Each finger of a small gripper rocks on a pin held by this part, which stands on a base plate. Datum: the middle of its foot, on the plate's upper face.

- Pivot: a hardened pin, 3 m6 x 24, fixed here with its axis 24 mm up and across the radius, equal ends standing out.
- The rocker's two plates turn on those ends. Their inner faces are 19 mm apart, and a 2 mm spacer sits inside each.
- The rocker swings 37 degrees. One of its 3 mm screw shanks passes the outer side; fully open, its axis is 5.6 mm outward of the pivot and 2.8 below. The finger's root turns 6.3 mm above the pivot.
- Plate: 3.42 thick, with two M4 x 10 screws from below, 8 mm apart across the radius. Both come up through a mortise 5.6 radially by 12.2, 1.2 deep, corner radius 2.1.
- Load: 130 N downward.
- Quantity: 3,000 a year.

The passing screw sets the thickness. Its near side comes within 5.6 - 1.5 = 4.1 mm of the pivot's centre line, so a 7.5 mm bar clears it by 0.3 mm. That still leaves 1.75 mm of wall beside each M4 thread. The top is round about the pivot, so the finger's root keeps the same distance through the swing.

Across, 14.6 mm plus two spacers leaves 0.4 mm of side play between the plates. The pin hole is reamed to 2.98 for a press fit, with a small lead-in at each mouth.

I mill it from 6061-T6: outline and pin hole from the side, then the foot. A tenon 5.54 x 8 x 1 fills the straight part of the mortise and keeps the post square while its screws are tightened. The threads run 8 mm deep; the screws use 6.6. Under 130 N the post is barely stressed.

The part in FreeCAD (millimetres):

```python
"""Post."""

import FreeCAD as App
import Part
from FreeCAD import Vector

M4 = 4
M4_CORE = 3.3
PIN_PRESS = 2.98  # reamed; 0.012 to 0.028 tight on an m6 dowel pin
LEAD_IN = 0.3  # chamfer at the mouth of a hole
EDGE = 0.3  # edge break
PIVOT_H = 24
POST_T = 7.5
HINGE_W = 14.6  # across; with two spacers it leaves 0.4 of side play between the rocker's plates
POST_SCREW_PITCH = 8
POST_THREAD_DEPTH, POST_DRILL_DEPTH = 8, 10.5
MORTISE_W = 5.6
TENON_PLAY, TENON_H = 0.06, 1  # the tenon reaches from screw to screw, and squares the post within 0.4 degrees
TENON_W = MORTISE_W - TENON_PLAY


def mouths(part, diameter):
    """The round edges of that diameter."""
    return [e for e in part.Edges
            if isinstance(e.Curve, Part.Circle) and e.isClosed() and abs(2 * e.Curve.Radius - diameter) < 1e-4]


FOOT_HOLES = [(0, side * POST_SCREW_PITCH / 2) for side in (-1, 1)]


def post_outline():
    y = -HINGE_W / 2
    foot_left, foot_right = Vector(-POST_T / 2, y, 0), Vector(POST_T / 2, y, 0)
    left, right = Vector(-POST_T / 2, y, PIVOT_H), Vector(POST_T / 2, y, PIVOT_H)
    top = Vector(0, y, PIVOT_H + POST_T / 2)
    return Part.Face(Part.Wire([
        Part.LineSegment(foot_left, foot_right).toShape(),
        Part.LineSegment(foot_right, right).toShape(),
        Part.Arc(right, top, left).toShape(),
        Part.LineSegment(left, foot_left).toShape(),
    ]))


outline = post_outline()
post = outline.extrude(Vector(0, HINGE_W, 0))
# both end outlines, except at the foot
post = post.makeChamfer(EDGE, [e for e in post.Edges
                               if abs(abs(e.CenterOfMass.y) - HINGE_W / 2) < 1e-4 and e.CenterOfMass.z > 1e-4])
post = post.cut(Part.makeCylinder(PIN_PRESS / 2, HINGE_W + 2, Vector(0, -HINGE_W / 2 - 1, PIVOT_H), Vector(0, 1, 0)))
post = post.makeChamfer(LEAD_IN, mouths(post, PIN_PRESS))

tenon = Part.makeBox(TENON_W, POST_SCREW_PITCH, TENON_H, Vector(-TENON_W / 2, -POST_SCREW_PITCH / 2, -TENON_H))
# the long edges at the bottom
tenon = tenon.makeChamfer(LEAD_IN, [e for e in tenon.Edges
                                    if abs(e.CenterOfMass.z + TENON_H) < 1e-4 and abs(e.CenterOfMass.y) < 1e-4])
post = post.fuse(tenon).removeSplitter()

for x, y in FOOT_HOLES:
    foot = Vector(x, y, -TENON_H)
    post = post.cut(Part.makeCylinder(M4 / 2, TENON_H + POST_THREAD_DEPTH, foot))
    post = post.cut(Part.makeCylinder(M4_CORE / 2, TENON_H + POST_DRILL_DEPTH, foot))

result = post
Part.show(result)
```
